Design the wall that ties together a small instrument bridge: it stands on a floor plate, sets two side cheeks 214 mm apart, and carries a 208 × 52 × 2 mm toothed steel plate on its front. From the middle of its lower edge, the floor's M5 screws come up at x = ±44 and ±86 mm; each cheek has M5 screws at heights 7 and 48 mm and 4 mm dowels at 16 and 33 mm, all on the wall's mid-plane; the plate's M3 screws are at x = ±99.5 mm, height 40.5 mm, and at x = ±25 and ±65 mm, height 5 mm. A pin passes through the plate and reaches 6 mm behind it, sweeping x = ±80 mm and heights 18 to 42 mm. Hands load the cheeks with up to 100 N; 40 a year, in a laboratory.

The wall's length sets the distance between the cheeks, so its two ends are milled square at 214 mm. Pressed dowels then fix each cheek's position, and the M5 screws only clamp.

A thickness of 10 mm leaves 2.5 mm of metal on each side of an M5 thread in the edge. It also leaves room for the pin: a pocket 7 mm deep clears its 6 mm reach by 1 mm and still has a 3 mm floor. The pocket measures 170 × 28 mm, about 5 mm beyond the sweep at each end and 2 mm above and below. Its 5.5 mm corners suit a stout cutter. It stops short of all edge threads and dowel holes.

The height of 54 mm backs the whole toothed plate.

Milling from 6061-T6 bar suits 40 a year and puts all the holes in true relation. Black anodising protects the wall from laboratory air.

The part in CadQuery (millimetres):

```python
"""Back wall."""

import cadquery as cq

SIDES = (-1, 1)
PITCH = {2: 0.4, 2.5: 0.45, 3: 0.5, 4: 0.7, 5: 0.8, 6: 1.0, 8: 1.25}
LEAD_IN = 0.3
TIGHT = 0.02
FOOT_H = 5
BASE_T = 12
BASE_TOP = FOOT_H + BASE_T
FRAME_TAP = 11
STAND_H = 129
BRIDGE_W, BRIDGE_TOP, BRIDGE_Z = 250, 212, BASE_TOP + STAND_H
CHEEK_T = 18
SPAN = BRIDGE_W - 2 * CHEEK_T
FLOOR_T = 12
WALL_T = 10
WALL_Z = BRIDGE_Z + FLOOR_T
WALL_H = BRIDGE_TOP - WALL_Z
WALL_SCREWS = (-86, -44, 44, 86)
CHEEK_SCREWS, CHEEK_DOWELS = (165, 206), (174, 191)  # heights
DOWEL_D, DOWEL_L = 4, 20
WALL_POCKET = (170, 28, 7)  # room for the index pin
WALL_POCKET_Z = 188
INDEX_SCREWS = [(side * 99.5, 198.5) for side in SIDES]
INDEX_LOW_SCREWS = [(x, 163) for x in (-65, -25, 25, 65)]


def tapped(body, face, points, d, depth):
    """Threads of that depth, with their cores drilled three pitches deeper."""
    pitch = PITCH[d]
    body = body.copyWorkplane(face).pushPoints(points).hole(d - pitch, depth + 3 * pitch)
    return body.copyWorkplane(face).pushPoints(points).hole(d, depth)


def reamed(body, face, points, d, depth, core):
    """H7 holes with a lead-in, with their cores drilled 1 deeper."""
    body = body.copyWorkplane(face).pushPoints(points).hole(core, depth + 1)
    return body.copyWorkplane(face).pushPoints(points).cskHole(d, d + 2 * LEAD_IN, 90, depth)


# Faces to drill from, normals outward; heights on the front and ends are those of the assembly
underside = cq.Workplane(cq.Plane(origin=(0, 0, 0), xDir=(1, 0, 0), normal=(0, 0, -1)))
front = cq.Workplane("XZ", origin=(0, -WALL_T / 2, -WALL_Z))

pocket = (
    cq.Workplane("XZ", origin=(0, -WALL_T / 2, WALL_POCKET_Z - WALL_Z))
    .rect(*WALL_POCKET[:2])
    .extrude(-WALL_POCKET[2])
    .edges("|Y")
    .fillet(5.5)
)

part = cq.Workplane("XY").box(SPAN, WALL_T, WALL_H, centered=(True, True, False)).cut(pocket)

part = tapped(part, underside, [(x, 0) for x in WALL_SCREWS], 5, FRAME_TAP)
for side in SIDES:
    end = cq.Workplane(cq.Plane(origin=(side * SPAN / 2, 0, -WALL_Z), xDir=(0, side, 0), normal=(side, 0, 0)))
    part = tapped(part, end, [(0, z) for z in CHEEK_SCREWS], 5, FRAME_TAP)
    part = reamed(part, end, [(0, z) for z in CHEEK_DOWELS], DOWEL_D - TIGHT, DOWEL_L / 2 + 1, DOWEL_D - 0.1)
part = tapped(part, front, INDEX_SCREWS + INDEX_LOW_SCREWS, 3, 5.5)

result = part
```
